Hidden in the feet of a toy robot, four of these wheels carry and drive it over floors and thin mats at 150 rpm. Each holds a bought rubber O-ring of 18 mm bore and 3 mm section as its tyre, and sits on a 2.5 mm steel axle, knurled from 0.5 to 5 mm from its end; from the tyre's centre plane, the axle ends 2.6 mm outward, the foot's window ends 4 mm outward, and the gearbox's face is 3.4 mm inward. The design load on a wheel is 13 N and 0.125 N m, when a child presses centrally on the robot and pushes it, and 800,000 are wanted a year.

The tyre must not creep round or roll off. It sits on a 19 mm seat, which stretches its 18 mm bore by about 6%. Flared flanges 0.9 mm high hold it sideways and stay well inside the tread, off the floor.

The hub is 5.2 mm long. It ends flush with the axle outside and leaves 0.8 mm to the gearbox inside, so it covers the whole knurl. The bore is 0.06 mm under the axle, so the wheel is simply pressed on.

Acetal has the toughness for that press fit, and moulding suits the number. A 1.6 mm web joins hub and rim, and the dished sides keep the sections thin. The groove is an undercut in the axial draw, so two side slides form it. The wheel is the same on both faces and cannot be fitted the wrong way round.

The part in FreeCAD (millimetres):

```python
"""Wheel."""

import FreeCAD as App
import Part
from FreeCAD import Vector

SHAFT = 2.5
GRIP = 0.06
WHEEL_D = 24
TYRE = 3
STRETCH = 0.5


def turned(points):
    """A solid of revolution about z from (radius, height) points."""
    outline = [Vector(r, 0, z) for r, z in points]
    face = Part.Face(Part.makePolygon(outline + outline[:1]))
    return face.revolve(Vector(0, 0, 0), Vector(0, 0, 1), 360)


def tyre_seat(d):
    return d / 2 - TYRE + STRETCH


d = WHEEL_D
rim = 2.3
hub_r = 3
hub = 2.6
shaft = SHAFT

seat = tyre_seat(d)
bore_r = (shaft - GRIP) / 2
half = [(bore_r, hub), (hub_r, hub), (hub_r, 0.8), (seat - 1.4, 0.8), (seat - 1.4, rim), (seat + 0.9, rim), (seat + 0.9, 1.3), (seat, 0.5)]

result = turned([*((r, -z) for r, z in half), *half[::-1]])
Part.show(result)
```
